The last gear of a train turns a plastic swinging arm about a fixed 6 mm axle. Levels start at the arm's outer face; angles start along the arm.

1. Arm: a 10.1 mm bore through a 2.4 mm wall. Five pegs, 3.07 mm thick and 3 mm high, stand at radius 7, at −140, −100, −20, 20 and 100°. Three M2 screws come through the arm at radius 7.5, at 60, 180 and 300°.
2. A fixed wall with a 19.6 mm opening lies between levels 0.2 and 1.6. The gear room beyond reaches level 5.0.
3. Mating gear: module 0.8, 25 teeth, 20°, 24 mm away, at levels 1.8 to 4.8. With the arms in line it stands at 180°, and the fitter must see how to mesh it.
4. Bush on the axle: 6 x 8 x 6 mm.
5. Torque: 1.7 N m standing still, usually 0.65 N m moving; swing 180°.
6. 2,000 a year, for greased indoor use.

The 24 mm distance gives 35 teeth. They are 3 mm wide, at the mate's level. A 19 mm hub, 1.8 mm long, reaches through the wall's opening to the arm, and a 9.96 mm spigot runs another 1.4 mm into the arm's bore, with 0.07 mm of play all round: it is the pegs that centre the arm. With the toothed part that makes 6.2 mm of bore, enough for the 6 mm bush.

The pegs carry the torque: 1,700 / 7 / 5 = 49 N each, or 7 MPa in shear. The 3 mm holes grip them, and the screws only hold the gear on. A shallow dot at 180° points to the mating gear.

In normal use the tooth force is 0.65 / 0.014 = 46 N, and the flanks see about 540 MPa. Each tooth meets that only once a stroke, so heat-treated 42CrMo4 will do, and no hardening distorts the bush seat. Hub, spigot and seat are turned and the peg holes drilled in one chucking, so that the pegs hold the arm true to the axle. The hob's arbor is keyed by the peg holes, which ties the teeth to the arm.

The model, in build123d:

```python
"""Output gear. Z is 0 on the teeth's face toward the arm, which is level 1.8 in the brief, and runs away from the arm; X runs along the arm.
ARM_FLOOR, SWING_OUT and ARM_GEAR_LEVEL count from the middle of the hand, where the arm's outer face is at 60.8."""

import math
from build123d import *

SLIP = 0.04  # comes off a shaft that slides in its hole
OUTPUT_GEAR = (0.8, 35)
PRESSURE_ANGLE, BACKLASH = 20, 0.05
ARM_GEAR_W = 3
GEAR_EDGE = 0.3
BUSH_D = 8
OUTPUT_HUB_D, OUTPUT_SPIGOT_D, OUTPUT_SPIGOT_L, OUTPUT_SCREW_R = 19, 10, 1.4, 7.5
DRIVE_PEG_D = 3
DRIVE_PEG_R = 7
DRIVE_PEG_ANGLES = (-140, -100, -20, 20, 100)
DOT_D = 1.5
DOT_DEPTH = 0.3
OUTPUT_DOT_R = 11
ARM_FLOOR = 62.4
SWING_OUT = 60.8
ARM_GEAR_LEVEL = ARM_FLOOR + 0.2


def along(point, heading, distance, across=0):
    a = math.radians(heading)
    return point[0] + distance * math.cos(a) - across * math.sin(a), point[1] + distance * math.sin(a) + across * math.cos(a)


def rise(sketch, start, end, draft=0, mode=Mode.ADD):
    """Extrudes a sketch from one height to another; with draft it narrows on the way."""
    extrude(Plane.XY.offset(start) * sketch, amount=abs(end - start), dir=(0, 0, end - start), taper=draft, mode=mode)


def rounds(points, d, start, end, draft=0, mode=Mode.ADD):
    """Round bosses, or with Mode.SUBTRACT holes, from one height to another."""
    for x, y in points:
        with Locations(Plane((x, y, start), z_dir=(0, 0, end - start))):
            h, base = abs(end - start), (Align.CENTER, Align.CENTER, Align.MIN)
            if draft:
                Cone(d / 2, d / 2 - h * math.tan(math.radians(draft)), h, align=base, mode=mode)
            else:
                Cylinder(d / 2, h, align=base, mode=mode)


def holes(points, d, start, end, draft=0):
    rounds(points, d, start, end, draft, Mode.SUBTRACT)


def ring_of(count, radius, start=0):
    return [along((0, 0), start + k * 360 / count, radius) for k in range(count)]


ORIGIN = [(0, 0)]


def teeth(gear):
    """Involute outline, with a tooth on +X."""
    module, count = gear
    pitch = module * count / 2
    base, tip, root = pitch * math.cos(math.radians(PRESSURE_ANGLE)), pitch + module, pitch - 1.25 * module
    involute = lambda r: math.tan(a := math.acos(min(base / r, 1))) - a
    half = lambda r: math.degrees((math.pi * module / 2 - BACKLASH) / (2 * pitch) + involute(pitch) - involute(r))
    at = lambda r, angle: Vector(*along((0, 0), angle, r))
    foot, edges = max(base, root), []
    for a in (k * 360 / count for k in range(count)):
        for way in (-1, 1):
            edges.append(Edge.make_three_point_arc(*(at(r, a + way * half(r)) for r in (foot, pitch, tip))))
            if foot > root:
                edges.append(Edge.make_line(at(root, a + way * half(foot)), at(foot, a + way * half(foot))))
        edges.append(Edge.make_three_point_arc(at(tip, a - half(tip)), at(tip, a), at(tip, a + half(tip))))
        edges.append(Edge.make_three_point_arc(at(root, a + half(foot)), at(root, a + 180 / count), at(root, a + 360 / count - half(foot))))
    with BuildSketch() as outline:
        add(Face(Wire(edges)))
    return outline.sketch


OUTPUT_HUB_L, OUTPUT_SCREWS = ARM_GEAR_LEVEL - SWING_OUT, ring_of(3, OUTPUT_SCREW_R, 60)
DRIVE_PEGS, OUTPUT_DOT = [along((0, 0), angle, DRIVE_PEG_R) for angle in DRIVE_PEG_ANGLES], (-OUTPUT_DOT_R, 0)

end = -OUTPUT_HUB_L - OUTPUT_SPIGOT_L
with BuildPart() as gear:
    rise(teeth(OUTPUT_GEAR), 0, ARM_GEAR_W)
    rounds(ORIGIN, OUTPUT_HUB_D, 0, -OUTPUT_HUB_L)
    rounds(ORIGIN, OUTPUT_SPIGOT_D - SLIP, -OUTPUT_HUB_L, end)
    chamfer(gear.edges().group_by(Axis.Z)[0], GEAR_EDGE)
    holes(ORIGIN, BUSH_D, end, ARM_GEAR_W)
    holes(ORIGIN, BUSH_D + 2 * GEAR_EDGE, ARM_GEAR_W, ARM_GEAR_W - GEAR_EDGE, 45)
    holes(OUTPUT_SCREWS, 2, -OUTPUT_HUB_L, ARM_GEAR_W)
    holes(DRIVE_PEGS, DRIVE_PEG_D, -OUTPUT_HUB_L, ARM_GEAR_W)
    holes([OUTPUT_DOT], DOT_D, ARM_GEAR_W, ARM_GEAR_W - DOT_DEPTH)

result = gear.part
```
